A wall inspection drone hangs upright from a yoke. This upright member joins the yoke to everything below it. Heights are from the crossing with the side arms; y points to the wall, x along it.

- The yoke's 16.15 mm socket ends at +416; an M4 bolt crosses it along x at +408.
- Clamps with 16 mm round seats, each 10 to 19 mm long, sit at +391, +214, +190, +165, ±34, −79, −190, −202, −214, −308 and −366.
- 3 mm spring pins locate them: along y at +391, +165, +34, −79 and −202; along x at +190, −190 and −366.
- Loads: 250 N of tension, and 21 N·m of bending about x near the ±34 clamps when a castor catches.
- Outdoors, wet daily. As light as the loads allow.
- 10 a year.

The seats and the yoke's socket ask for a 16 mm round, so this is drawn tube with a 1 mm wall, sawn to 804 mm. It reaches from the socket's end to 22 mm below the lowest pin.

Bending decides the alloy. A pin hole along y takes metal from exactly the fibres that work hardest, and leaves a section modulus of 124 mm³. There 21 N·m gives about 170 MPa, before the rise at the hole's edge. 6061 yields at about 275 MPa, which is too close; 7075 has nearly twice that.

The eight pin holes are 3 mm and the yoke's hole is 4.5 mm, which lets the M4 bolt pass freely. All go through both walls and are drilled in a jig, because they set the height and direction of every bracket. Anodising protects the tube outdoors. It weighs about 106 g.

The part in build123d (millimetres):

```python
"""Spine. Its foot is at z = 0 here, which is height -388 from the crossing."""

from build123d import *

TUBE_D, TUBE_WALL = 16, 1
SPINE_TOP, SPINE_FOOT = 416, -388
SPINE_CLAMP = 34
STUB_CLAMPS, TAIL_CLAMPS = (190, 214), (-308, -366)
TOP_LEG = 391
CLEAR = {2.5: 2.9, 3: 3.4, 4: 4.5}
PIN_D = 3
YOKE_BOLT = -8
HEAD_CLAMP = -79
STAY_Z = -202
RANGE_CLAMP = 165
X, Y, Z = Vector(1, 0, 0), Vector(0, 1, 0), Vector(0, 0, 1)


def peg(start, way, d, length):
    """A cylinder from a point along a direction, to be added or taken away."""
    return Solid.make_cylinder(d / 2, length, Plane(Vector(start), z_dir=Vector(way)))


def tube(d, length, holes=()):
    with BuildPart() as part:
        with BuildSketch():
            Circle(d / 2)
            Circle(d / 2 - TUBE_WALL, mode=Mode.SUBTRACT)
        extrude(amount=length)
        for z, hole, across in holes:
            add(peg(Z * z - across * d, across, hole, 2 * d), mode=Mode.SUBTRACT)
    return part.part


SPINE_PINS = [(z, Y) for z in (TOP_LEG, RANGE_CLAMP, SPINE_CLAMP, HEAD_CLAMP, STAY_Z)] + [(z, X) for z in (STUB_CLAMPS[0], -STUB_CLAMPS[0], TAIL_CLAMPS[1])]
SPINE = (TUBE_D, SPINE_TOP - SPINE_FOOT, [(SPINE_TOP - SPINE_FOOT + YOKE_BOLT, CLEAR[4], X), *((z - SPINE_FOOT, PIN_D, across) for z, across in SPINE_PINS)])

result = tube(*SPINE)
```
